Here is the rod that pulls on the arm of a handling robot, drawn in by a pack of compression springs. It only ever sees tension, from 17 to 49 kN, as it slides through 420 mm all day.

It runs in two bronze bushes of 50.08 bore, their middles about 730 mm apart, with a wiper at the outer one. At its rear end it enters a spring disc, in a 50.1 pocket 12 deep, and an M20 screw through the disc reaches 46 mm into the rod. At its front end an eye with a flat 54 neck is held by an M24 stud that reaches 44 mm in and is tightened to 600 N·m. From the pocket's floor to the eye's face is 1,259 mm. Expect grease, moisture and some grit. Yearly need: 150.

A rod that slides in bronze all day needs a hard, smooth skin, and its ends need threads. Ready-ground hardened shafting gives both, because only the skin is hard and the core can be tapped. I saw 50 mm bar a little long, face both ends square to 1,259 mm, so that the eye and the disc seat flat, and leave its diameter alone but for a short chamfer at the rear. Turned-down ends or outside threads would mean cutting through the hard case.

The rear end goes in first, through the wiper and both bushes, and a sharp edge there would cut the wiper. So that edge has a smooth chamfer, 3 mm long at 20° to the axis, which brings the end down to 47.8 mm. It is ground, as it lies in the hard skin, and polished where it meets the full diameter. That leaves 9 mm of full diameter in the disc's pocket to centre the rod.

The rear M20 thread is 51 deep and the front M24 is 50 deep, so neither screw nor stud bottoms. The M20 screw is the weakest link: 49,000 N / 245 mm² = 200 MPa. The pull also swings by ±16 kN all day. In a loose screw that is ±65 MPa, and an M20 thread bears only about ±45 MPa without end. So the screw must be tightened too: 400 N·m clamps with roughly 400 / (0.2 × 0.020) = 100 kN, twice the highest pull. At 600 N·m the stud clamps with roughly 600 / (0.2 × 0.024) = 125 kN, well above the pull, so the eye's joint stays shut.

20 µm of hard chrome guards the surface against moisture and grit at the wiper.

CAD program (CadQuery, mm):

```python
"""Balancer rod. It lies along x, from its rear end at -378 to its front end at 881; x = 0 is the axis on which the springs' housing swings."""

import math
import cadquery as cq

SHOULDER = (740, 450)  # the pivot of the arm that the rod pulls on
LOWER_PITCH = 51
TRUNNION = (-273, 773)
CRANK_RADIUS, CRANK_LEAD = 210, 52
PITCH = {3: 0.5, 4: 0.7, 5: 0.8, 6: 1, 8: 1.25, 10: 1.5, 12: 1.75, 16: 2, 20: 2.5, 24: 3}
CENTRE = (0, 0)


def polar(radius, angle, at=CENTRE):
    return (at[0] + radius * math.cos(math.radians(angle)), at[1] + radius * math.sin(math.radians(angle)))


CRANK_PIN = polar(CRANK_RADIUS, CRANK_LEAD + LOWER_PITCH, SHOULDER)
BALANCER_SPAN = math.dist(TRUNNION, CRANK_PIN)

ROD_D = 50
ROD_LEAD, ROD_LEAD_ANGLE = 3, 20  # the rear end's chamfer, ground and polished: it enters the wiper and the bushes first
DISC_AT = -390
EYE_NECK = 92
ROD_BACK, ROD_FRONT = DISC_AT + 12, BALANCER_SPAN - EYE_NECK
DISC_BOLT_D, DISC_BOLT_LENGTH, DISC_BOLT_HEAD = 20, 80, DISC_AT - 22
DISC_BOLT_THREAD_END = DISC_BOLT_HEAD + DISC_BOLT_LENGTH + 2 * PITCH[DISC_BOLT_D]
STUD_D = 24


def spun(points):
    """A solid turned about the x axis from (x, radius) points."""
    return cq.Workplane("XY").polyline(points).close().revolve(360, (0, 0, 0), (1, 0, 0))


def tap(size, start, end):
    """What a blind tapped hole takes away: the thread, then the core drilled three pitches deeper, with its conical tip."""
    way, r = math.copysign(1, end - start), size / 2
    core, deep = r - PITCH[size] / 2, end + way * 3 * PITCH[size]
    return spun([(start - way, 0), (start - way, r), (end, r), (end, core), (deep, core), (deep + way * 0.6 * core, 0)])


tip = ROD_D / 2 - ROD_LEAD * math.tan(math.radians(ROD_LEAD_ANGLE))
bar = spun([(ROD_BACK, 0), (ROD_BACK, tip), (ROD_BACK + ROD_LEAD, ROD_D / 2), (ROD_FRONT, ROD_D / 2), (ROD_FRONT, 0)])
bar = bar.cut(tap(DISC_BOLT_D, ROD_BACK, DISC_BOLT_THREAD_END))
bar = bar.cut(tap(STUD_D, ROD_FRONT, ROD_FRONT - 50))

result = bar
```
